Cables for a robot arm rise through its hollow base joint, and a fixed tube must keep them away from the gears and the oil; they need a free passage of at least 70 mm. Measured upward from the joint's mounting face, the reducer's fixed carrier has a 92 mm bore, a gear with an 89 mm bore spins round the tube up to 231 mm, an 85 mm shaft seal in the turning column runs on it from 233 to 243 mm at 17.5 rpm, and the floor of the cable well lies at 261 mm. Below the face, the base frame has a recess 101 mm wide and 5 mm deep. Yearly need: 800.

Three diameters do three jobs, so this is a lathe part, turned from C45 tube and blackened. The long part is 85 mm outside for the seal and 77 mm inside for the cables. That leaves a 4 mm wall and 2 mm of air to the spinning gear. The seal's lip rubs at only 0.08 m/s (π × 0.085 × 17.5 / 60), so the surface needs no hardening. Where the lip runs, it must still be plunge-ground to Ra 0.2 to 0.8 µm after turning: the fine spiral that a lathe leaves would pump oil past the lip.

At the foot, a collar of 100.9 mm and 4.9 mm height drops into the 5 mm recess. Base and carrier trap it there, so the tube needs no screws. Above it, a 91.94 mm spigot centres the tube in the carrier. A groove with an 88.8 mm root holds a 2 mm O-ring that keeps the oil in.

The tube is 275 mm long and ends 9 mm above the well's floor. Its top is tapered to lead it into the seal, and both ends of the bore are chamfered for the cables.

The part in CadQuery (millimetres):

```python
"""Guard tube of the base joint (A1). Z = 0 is the collar's underside, 5 mm below the joint's mounting face."""

import cadquery as cq

FIT = 0.06  # what a spigot or running shaft is under its bore
SQUEEZE, GROOVE = 0.2, 1.33  # an O-ring's squeeze and the width of its groove, in cords
CARRIER_BORE = 92
TUBE = (77, 85)  # bore and outside diameter
TUBE_COLLAR = (16, 5)  # what a guard tube's collar is wider than the tube, and its thickness


def ring_groove(seat, cord, middle):
    """The corners of an O-ring's groove in a spigot, going up."""
    low, high = (round(middle + side * GROOVE * cord / 2, 1) for side in (-1, 1))
    land, root = (seat - FIT) / 2, seat / 2 - (1 - SQUEEZE) * cord
    return [(land, low), (root, low), (root, high), (land, high)]


TUBE_LENGTH = 275
TUBE_SPIGOT = dict(start=TUBE_COLLAR[1] - 0.1, end=17, ring_at=13, cord=2)  # in the carrier's bore; the collar is thinner than its seat is deep


def guard_tube_profile():
    (bore, d), length = TUBE, TUBE_LENGTH
    collar = (d + TUBE_COLLAR[0] - FIT) / 2
    s = TUBE_SPIGOT
    groove = ring_groove(CARRIER_BORE, s["cord"], s["ring_at"])
    land = groove[0][0]
    return [(bore / 2 + 1, 0), (collar - 0.5, 0), (collar, 0.5), (collar, s["start"]), (land, s["start"]), *groove, (land, s["end"]), (d / 2, s["end"]),
            (d / 2, length - 2), (d / 2 - 0.7, length), (bore / 2 + 1, length), (bore / 2, length - 1), (bore / 2, 1)]


tube = cq.Workplane("XZ").polyline(guard_tube_profile()).close().revolve(360, (0, 0), (0, 1))

result = tube
```
